Please design the link that turns a breaker's auxiliary switch with its main shaft, so that the signal contacts follow the main contacts. 500 a year, for an indoor cubicle where condensation occurs.

It joins two parallel pins, both 7.95 mm in diameter. Forward/up in mm from the main shaft, they stand at:

- breaker open: 38.2/-32.3 on the main shaft's crank, 149.0/267.9 on the switch's crank
- breaker closed: 9.7/-49.0 and 137.2/244.5

The switch's crank is 36 mm long and turns 43° between the two. The pins leave 3.5 mm between shoulder and circlip at the main shaft, and 3.2 mm at the switch, in the same plane. Nothing stands in the straight line between them, but the main shaft, 30 mm in diameter, runs through the link's plane beside it. Its axis is 28.5 mm from that line with the breaker closed, and 26 mm when the shaft swings 4° too far, up to its stop.

The link both pushes and pulls, and only against the switch and its own inertia. The main shaft closes in about 50 ms. The switch's torque has still to be measured.

In both positions the pins are 320 mm apart, so a rigid bar will do, and with a free path it can be straight. I cut it by laser from 3 mm S235, which fits the 3.2 mm gap at the switch with 0.2 mm to spare. It is 18 mm wide with round ends. That leaves 4.5 mm to the main shaft with the breaker closed, and 2 mm at the shaft's stop, so the bar should not be made wider.

Two 8 mm holes are reamed, because play there would shift the moment at which the switch changes over. On the 7.95 mm pins they leave 0.05 mm. The load is light, so steel runs on steel without bushes, and 5 mm of metal remains around each hole.

A long thin bar fails first by buckling. This one holds π² × 206 000 × 40.5 / 320² = 800 N, which at the crank's smallest arm of 32 mm is about 25 N m. The switch's torque should be checked against that once it is known. A thin zinc coat protects against condensation.

The model, in OpenSCAD:

```openscad
// Aux link. The origin is in the middle of the hole for the main shaft's crank pin, not on the main shaft;
// x runs along the bar to the switch's pin, and z along the pins.

$fn = 96;

STUD_D = 8;
AUX_LINK_L = 320;
SLIDE_T = 3;

module holes(d, start, end, places) {
    for (p = places)
        translate([p[0], p[1], start])
            cylinder(d = d, h = end - start);
}

module lever_arm(hub_r, length, eye_r, thickness) {
    linear_extrude(thickness, center = true)
        hull() {
            circle(hub_r);
            translate([length, 0]) circle(eye_r);
        }
}

difference() {
    lever_arm(9, AUX_LINK_L, 9, SLIDE_T);
    holes(STUD_D, -SLIDE_T, SLIDE_T, [[0, 0], [AUX_LINK_L, 0]]);
}
```
